- Holds the rocking catch that locks a record player's lid. One per product, 50,000 a year.
- Datum: middle of the lid's front rim; y up the lid, z out from its face.
- Lid wall: takes 2.2 mm screws with 4.2 mm heads at x = ±10.7, y = 7.5.
- Catch: 12 mm wide, turning on a 2 x 18 mm pin along x at y = 18, z = 4. Its barb hangs below the rim.
- Catch at rest: its tail, y = 21.5 to 23, needs a seat at z = 1.
- Catch pressed: after 5.2° its back must land on an edge at y = 5, z = 1.
- Spring: 4.4 mm across, standing at y = 7.5 on z = 1, pushing 6.4 N.
- The carrying handle swings past at y = 25.5.
- Thumbs touch it and everyone sees it. Dry rooms.

Seats, pin bearings and a visible surface in one small piece suit a zinc die casting, chromed. Two slides form the pin's holes.

- **Channel:** 12.4 mm wide for the 12 mm catch, open at both ends, with 1.5° of draft.
- **Floor:** 1 mm thick, from y = 5 to the top. It seats the spring and the tail, and its lower edge stops the pressed catch.
- **Cheeks:** beside the pin the shoulders are cut away to two walls about 2.6 mm thick, 18 mm apart outside, which suits the pin's length. The spring works 10.5 mm from the pin and the tail at least 3.5 mm, so the pin sees up to 6.4 x (1 + 10.5 / 3.5) = 26 N. That is small for these walls.
- **Shoulders:** domed, with 4.6 mm wells that sink the screw heads.

The body is 28 mm wide and ends at y = 23, 2.5 mm short of the passing handle.

The part in FreeCAD (millimetres):

```python
"""Latch body."""

from math import radians, tan
import FreeCAD as App
import Part
from FreeCAD import Vector

SMALL_CLEAR = 2.4
LATCH_W = 28
LATCH_SCREW_X = 10.7
LATCH_SCREW_Y = 7.5
KEEPER_T = 1.6
CATCH_W = 12
CATCH_PIN_Y = 18
CATCH_PIN_Z = 4
LATCH_FLOOR = 1
RIVET_HOLE = 2.1
FLOOR_END = 5
PAIR = (-1, 1)


def pocket(x, y, length, width, z0, z1, draft):
    """Rectangular pocket, to size at z0 and widening by the draft toward z1."""
    height = z1 - z0
    growth = 2 * height * tan(radians(draft))
    wires = []
    for z, g in ((z0, 0), (z1, growth)):
        dx, dy = (length + g) / 2, (width + g) / 2
        wires.append(
            Part.makePolygon(
                [
                    Vector(x - dx, y - dy, z),
                    Vector(x + dx, y - dy, z),
                    Vector(x + dx, y + dy, z),
                    Vector(x - dx, y + dy, z),
                    Vector(x - dx, y - dy, z),
                ]
            )
        )
    return Part.makeLoft(wires, True, True)


def outline(z, inset):
    """Rounded outline at height z, moved inward by inset."""
    dx, dy = LATCH_W / 2 - 2, 22 / 2 - 2
    centres = [(dx, dy), (-dx, dy), (-dx, -dy), (dx, -dy)]
    arcs = [
        Part.makeCircle(
            2 - inset, Vector(x, 12 + y, z), Vector(0, 0, 1), 90 * i, 90 * (i + 1)
        )
        for i, (x, y) in enumerate(centres)
    ]
    edges = []
    for i, arc in enumerate(arcs):
        following = arcs[(i + 1) % 4]
        edges.append(arc)
        edges.append(
            Part.makeLine(arc.Vertexes[-1].Point, following.Vertexes[0].Point)
        )
    return Part.Wire(edges)


body = Part.makeLoft([outline(0, 0), outline(6, 6 * tan(radians(2)))], True, True)
top = max(body.Faces, key=lambda f: f.CenterOfMass.z)
body = body.makeFillet(1.6, top.Edges)

# domed shoulders
ellipse = Part.Ellipse(
    Vector(LATCH_W / 2 + 0.3, 0, 1.5), Vector(0, 0, 1.5 + 5.6), Vector(0, 0, 1.5)
)
dome = Part.Face(Part.Wire([ellipse.toShape()])).extrude(Vector(0, 30, 0))
dome = dome.fuse(
    Part.makeBox(LATCH_W + 1, 30, 2, Vector(-(LATCH_W + 1) / 2, 0, -0.5))
)
body = body.common(dome)

body = body.cut(pocket(0, 12, CATCH_W + 0.4, 30, LATCH_FLOOR, 7, 1.5))
# the pressed catch lands on this edge
body = body.cut(
    Part.makeBox(
        CATCH_W + 0.4,
        2 * FLOOR_END,
        LATCH_FLOOR,
        Vector(-(CATCH_W + 0.4) / 2, -FLOOR_END, 0),
    )
)
for s in PAIR:
    body = body.cut(pocket(s * 14, 24, 10, 21, LATCH_FLOOR, 7, 1.5))

screws = [(s * LATCH_SCREW_X, LATCH_SCREW_Y) for s in PAIR]
head_depth = 7 - KEEPER_T
for x, y in screws:
    body = body.cut(
        Part.makeCone(
            4.6 / 2,
            4.6 / 2 + head_depth * tan(radians(2)),
            head_depth,
            Vector(x, y, KEEPER_T),
        )
    )
    body = body.cut(Part.makeCylinder(SMALL_CLEAR / 2, KEEPER_T, Vector(x, y, 0)))

body = body.cut(
    Part.makeCylinder(
        RIVET_HOLE / 2, 60, Vector(-30, CATCH_PIN_Y, CATCH_PIN_Z), Vector(1, 0, 0)
    )
)

result = body.removeSplitter()
Part.show(result)
```
